This board is both circuit and frame of a small robot car; we need 10,000 a year. Datum: centre line, 1 mm ahead of the wheel axle, y to the rear.

- Tyres, 44 mm diameter and 17 wide, centred at x ±43, y 1; the axle runs 5 mm below the board.
- Motor covers: M2 screws at x ±19.5, y 11.3 and -9.3; 1.4 mm pegs at x ±21.9, y 8.7 and -6.7.
- Camera bridge: M3 at (±36, -29). Front pillars: M3 at (±8.6, -44).
- Cell cover: 2.2 mm screw at (11.5, -11), 1.4 mm pegs at (±18, -31.85).
- Card socket: 1.5 mm pegs at (±26.5, -32), locks at (±24.5, -27.5).
- Toy-brick pins, 4.8 mm, at (±44, -28.5).
- Four crocodile clips along the rear edge.

Soldered parts follow the circuit layout. Pressing on the camera loads each wheel with 5.3 N upward. The whole car stays within 120 mm each way.

The board has to hold motors, bridge and pillars in line as well as wire them, so it is 1.6 mm FR4, etched, drilled and routed.

The nose is an arc of 49.5 mm radius, which gives 99 mm across and keeps corners off furniture. Wheel bays start at x ±33 and y -22.5. That leaves 1.5 mm beside the tyres and about 2 mm ahead of them, and 66 mm of board between the bays. Two wheels at 5.3 N, 23.5 mm behind the bay's front edge, bend that section with 249 N mm. Its modulus is 66 × 1.6² / 6 = 28 mm³, so the stress is about 9 MPa before the holes.

The rear edge is a second 49.5 mm arc. Four 4 mm holes lie along it, each with a shallow notch in the rim for a clip's jaw. A stepped tail ends in a 7 mm radius lobe. M2 and M3 holes are 2.2 and 3.2 mm.

The part in CadQuery (millimetres):

```python
"""Chassis board."""

import math
import cadquery as cq

SIDES = (1, -1)
pcb_t = 1.6
pin_pitch = 2.54
axle_y = 1
motor_l = 24
motor_face_x = 31.5
motor_x = motor_face_x - motor_l / 2
clamp_ear_y = 10.3
clamp_peg = (2.4, 7.7)
clamp_peg_d = 1.4
m2_clear = 2.2
m3_clear = 3.2
tapping_clear = 2.4
board_r, nose_y, tail_y = 49.5, -21.5, -17
bay_x, bay_y, board_corner = 33, -22.5, 1.2
tail_w, tail_end, lobe_r, lobe_y = 21, 35, 7, 31
clip_angles, clip_r, clip_d, clip_notch_r, clip_notch = (-30, -18, 18, 30), 44.3, 4, 3, 0.7
deck_brick, deck_brick_d = (44, -28.5), 4.8
socket_y = -25
socket_peg, socket_peg_d, socket_lock = (26.5, -7), 1.5, (24.5, -2.5)
sonar_y = -50.3
sonar_pin_y = sonar_y + pcb_t + 3.6
switch_at = (-38.5, -40.5)
switch_pitch = 4.7
lamp_at = (29.3, -45)
lamp_pitch = 1.8
eye_at = (0, -67)
usb_angle, usb_r = 23, 47
usb_at = (usb_r * math.cos(math.radians(usb_angle)), nose_y - usb_r * math.sin(math.radians(usb_angle)))
usb_legs = [(s * 2.5, 1.45) for s in SIDES]  # USB micro-B
port_at = (33.6, -41.3)
microphone_at = (-27.4, 15)
microphone_pitch = 1.9
ph_pitch = 2
xh_pitch = 2.5
lead_socket_at, motor_socket_at, cell_socket_at = (28.8, 15.2), (4.5, 17), (0, -10.7)
cell_d = 14.5
cell_y = -23.5
cell_play = 0.2
cover_screw_at = (11.5, -11)
trough_wall = 1.5
trough_peg_x = 18
trough_r = cell_d / 2 + cell_play
trough_peg_y = -trough_r - trough_wall / 2 - 0.15
pillar_at = (8.6, -44)
line_header_at = (9.7, -52.7)
line_pins = [(sx * pin_pitch / 2, sy * pin_pitch / 2) for sy in SIDES for sx in SIDES]
bridge_y = -29
foot_screw_x = 36


def mirrored(x, y):
    return [(s * x, y) for s in SIDES]


def corners(x, y):
    return [(sx * x, sy * y) for sx in SIDES for sy in SIDES]


def turned(at, angle, points):
    """Points of a part that stands at a place, turned by an angle."""
    c, s = math.cos(math.radians(angle)), math.sin(math.radians(angle))
    return [(at[0] + x * c - y * s, at[1] + x * s + y * c) for x, y in points]


def row(count, pitch, at=(0, 0), angle=0):
    return turned(at, angle, [((i - (count - 1) / 2) * pitch, 0) for i in range(count)])


def clip_places(r):
    return [(r * math.sin(math.radians(a)), tail_y + r * math.cos(math.radians(a))) for a in clip_angles]


def beside_motors(x, y):
    return turned((0, axle_y), 0, corners(x, y))


def discs(r, places):
    return cq.Workplane("XY").pushPoints(places).circle(r).extrude(pcb_t)


chassis_holes = {
    "brick": (deck_brick_d, mirrored(*deck_brick)),
    "clip": (clip_d, clip_places(clip_r)),
    "bridge": (m3_clear, mirrored(foot_screw_x, bridge_y)),
    "pillar": (m3_clear, mirrored(*pillar_at)),
    "clamp": (m2_clear, beside_motors(motor_x, clamp_ear_y)),
    "clamp peg": (clamp_peg_d + 0.2, beside_motors(motor_x + clamp_peg[0], clamp_peg[1])),
    "socket peg": (socket_peg_d + 0.1, mirrored(socket_peg[0], socket_y + socket_peg[1])),
    "socket lock": (1.3, mirrored(socket_lock[0], socket_y + socket_lock[1])),
    "cover peg": (clamp_peg_d + 0.2, mirrored(trough_peg_x, cell_y + trough_peg_y)),
    "cover screw": (tapping_clear, [cover_screw_at]),
    "switch": (1.4, row(3, switch_pitch, switch_at, 90)),
    "left lamp": (0.9, row(4, lamp_pitch, lamp_at)),
    "right lamp": (0.9, row(4, lamp_pitch, (-lamp_at[0], lamp_at[1]))),
    "eye": (0.9, row(3, pin_pitch, eye_at)),
    "usb": (0.85, turned(usb_at, 90 - usb_angle, usb_legs)),
    "port": (0.8, row(4, ph_pitch, port_at)),
    "lead": (0.8, row(4, ph_pitch, lead_socket_at, 90)),
    "left motor": (0.8, row(2, ph_pitch, motor_socket_at)),
    "right motor": (0.8, row(2, ph_pitch, (-motor_socket_at[0], motor_socket_at[1]))),
    "microphone": (0.7, row(2, microphone_pitch, microphone_at)),
    "sonar entry": (1.2, row(4, pin_pitch, (0, sonar_pin_y))),
    "sonar": (0.9, row(4, pin_pitch, (0, sonar_pin_y + pin_pitch))),
    "line": (1, turned(line_header_at, 0, line_pins)),
    "cell": (1, row(3, xh_pitch, cell_socket_at, 180)),
}

tail = cq.Workplane("XY").center(0, tail_end / 2).rect(tail_w, tail_end).extrude(pcb_t)
bays = (
    cq.Workplane("XY")
    .pushPoints(mirrored(bay_x + board_r / 2, bay_y + board_r))
    .rect(board_r, 2 * board_r)
    .extrude(pcb_t)
)

board = (
    discs(board_r, [(0, nose_y)])
    .union(discs(board_r, [(0, tail_y)]))
    .union(tail)
    .union(discs(lobe_r, [(0, lobe_y)]))
    .cut(bays)
    .edges("|Z")
    .filter(lambda e: e.Center().y > bay_y - 0.1 and abs(e.Center().x) > 1)
    .fillet(board_corner)
    .cut(discs(clip_notch_r, clip_places(board_r + clip_notch_r - clip_notch)))
)
for d, places in chassis_holes.values():
    board = board.cut(discs(d / 2, places))

result = board
```
